Design the plate that closes the rear of a tracked pump robot's welded steel hull, 80 a year. It fits between side plates with inner faces at x ±477. Their rear edges run through (y, z) −940, 180; −940, 565; −1,055, 905; −913, 1,228, with z from the ground. Above z 1,196 the hull narrows to x ±450. Between x ±300 the hull's floor rises to z 480 and forms a tunnel for the pumps, open to the water; the plate is welded to the floor's rear edge.

It carries:
- two 206 mm discharge pipes at x ±145, z 315, behind a bolted cover plate with M8 screws at x ±318, z 200, 314 and 428;
- an M20 drain fitting at x −246, z 530;
- a winch bracket with four M10 at x ±76, 45 and 98 up the middle slope; a tapped bar behind takes its 20 kN;
- a control panel centred 217 up the top slope: six M6 at x 0 and ±218, 95 above and below; its parts reach x −192 to 180 and ±74 behind;
- an M32 gland at x −352, 260 up that slope;
- a hand unit held by a magnet.

The side plates' edge gives three flat faces, so I bend one 3 mm sheet twice instead of welding three. That leaves no seam across the stern, where the winch pulls and the water stands. S235 welds to the hull and also holds the hand unit's magnet, which aluminium wouldn't.

The pipes share one notch, 600 wide and open at the bottom up to z 452. It clears the pipes by 34 mm above and 52 mm at the sides, and leaves a full edge for the cover plate's screws.

The winch bolts pass through 11 mm holes. The plate is only clamped there, since the bar behind takes the pull.

The panel's window is 404 × 160, which clears everything behind the panel and leaves a rim for a seal. Its six screws go into press-in nuts in 8.7 mm holes, so nobody needs to reach inside. All holes are laser-cut before bending.

The part in CadQuery (millimetres):

```python
"""Stern plate."""

import math
import cadquery as cq

PLATE = 3
HULL_X, DECK_X = 480, 450
BELLY, KNEE, NOSE, SHOULDER, DECK = 180, 565, 905, 1196, 1228
STERN = [(-940, BELLY), (-940, KNEE), (-1055, NOSE), (-913, DECK)]
TUNNEL_X = 300
PORT_OPENING_Z = 452
CLINCH_HOLE = 8.7
M8_HOLE = 9
M10_HOLE = 11
FITTING_HOLE = 20.5
PORT_SCREW_X = 318
PORT_SCREW_Z = (200, 314, 428)
PANEL_V = 217
PANEL_OPENING = (404, 160)
PANEL_SCREWS = [(x, v) for x in (-218, 0, 218) for v in (-95, 95)]
GLAND_AT = (-352, 260)
GLAND_HOLE = 32.5
COCK_AT = (-246, 530)
BRACKET_BOLTS = [(x, v) for x in (-76, 76) for v in (45, 98)]
SIDES = (-1, 1)


def through(plane, depth=6):
    """A workplane from which a cutter of twice the depth passes through the sheet."""
    return cq.Workplane(plane).workplane(offset=-depth)


def circles(points, d, plane, depth=6):
    return through(plane, depth).pushPoints(points).circle(d / 2).extrude(2 * depth)


def window(centre, size, radius, plane, depth=6):
    outline = cq.Sketch().rect(*size).vertices().fillet(radius)
    return through(plane, depth).center(*centre).placeSketch(outline).extrude(2 * depth)


def slope(a, b):
    """The plane of a stern facet from a up to b: x across, y up the plate, z outward."""
    return cq.Plane(origin=(0, *a), xDir=(1, 0, 0), normal=(0, a[1] - b[1], b[0] - a[0]))


def seam(normal):
    """How far the top facet stays back from a welded neighbour with the given normal."""
    return PLATE * math.tan(TOP_STERN.zDir.getAngle(normal) / 2)


def inner(point, lower, upper):
    """The inside corner (y, z) of the sheet at a bend between two facets."""
    a, b = lower.zDir, upper.zDir
    corner = cq.Vector(0, *point) - (a + b) * (PLATE / (1 + a.dot(b)))
    return corner.y, corner.z


LOW_STERN, MID_STERN, TOP_STERN = (slope(a, b) for a, b in zip(STERN, STERN[1:]))
PORT_SCREWS = [(s * PORT_SCREW_X, z - BELLY) for s in SIDES for z in PORT_SCREW_Z]


def make_stern_plate():
    half_width = HULL_X - PLATE
    radius = 1.25 * PLATE
    belly, knee, nose, _ = STERN
    shoulder_v, deck_v = ((z - NOSE) / TOP_STERN.yDir.z for z in (SHOULDER, DECK))

    # folded sheet
    top_v = deck_v - seam(cq.Vector(0, 0, 1))
    top_out = TOP_STERN.toWorldCoords((0, top_v, 0))
    top_in = TOP_STERN.toWorldCoords((0, top_v, -PLATE))
    knee_in = inner(knee, LOW_STERN, MID_STERN)
    nose_in = inner(nose, MID_STERN, TOP_STERN)
    profile = [
        belly,
        knee,
        nose,
        (top_out.y, top_out.z),
        (top_in.y, top_in.z),
        nose_in,
        knee_in,
        (belly[0] + PLATE, belly[1]),
    ]
    plate = (
        cq.Workplane("YZ", origin=(-half_width, 0, 0))
        .polyline(profile)
        .close()
        .extrude(2 * half_width)
    )
    bends = [(knee, radius), (knee_in, radius + PLATE), (nose, radius + PLATE), (nose_in, radius)]
    for point, r in bends:
        plate = plate.edges(cq.selectors.NearestToPointSelector((0, *point))).fillet(r)

    # top corners, cut back along the deck bevels
    gap = seam(cq.Vector(DECK - SHOULDER, 0, HULL_X - DECK_X))
    run, rise = HULL_X - DECK_X, deck_v - shoulder_v
    dx, dv = (gap * d / math.hypot(run, rise) for d in (rise, run))
    for s in SIDES:
        corner = [
            (s * (HULL_X - dx), shoulder_v - dv),
            (s * (HULL_X - dx), deck_v - dv),
            (s * (DECK_X - dx), deck_v - dv),
        ]
        plate = plate.cut(through(TOP_STERN).polyline(corner).close().extrude(12))

    return (
        plate
        .cut(window((0, 0), (2 * TUNNEL_X, 2 * (PORT_OPENING_Z - BELLY)), 10, LOW_STERN))
        .cut(circles(PORT_SCREWS, M8_HOLE, LOW_STERN))
        .cut(circles([(COCK_AT[0], COCK_AT[1] - BELLY)], FITTING_HOLE, LOW_STERN))
        .cut(circles(BRACKET_BOLTS, M10_HOLE, MID_STERN))
        .cut(window((0, PANEL_V), PANEL_OPENING, 8, TOP_STERN))
        .cut(circles([(x, PANEL_V + v) for x, v in PANEL_SCREWS], CLINCH_HOLE, TOP_STERN))
        .cut(circles([GLAND_AT], GLAND_HOLE, TOP_STERN))
    )


result = make_stern_plate()
```
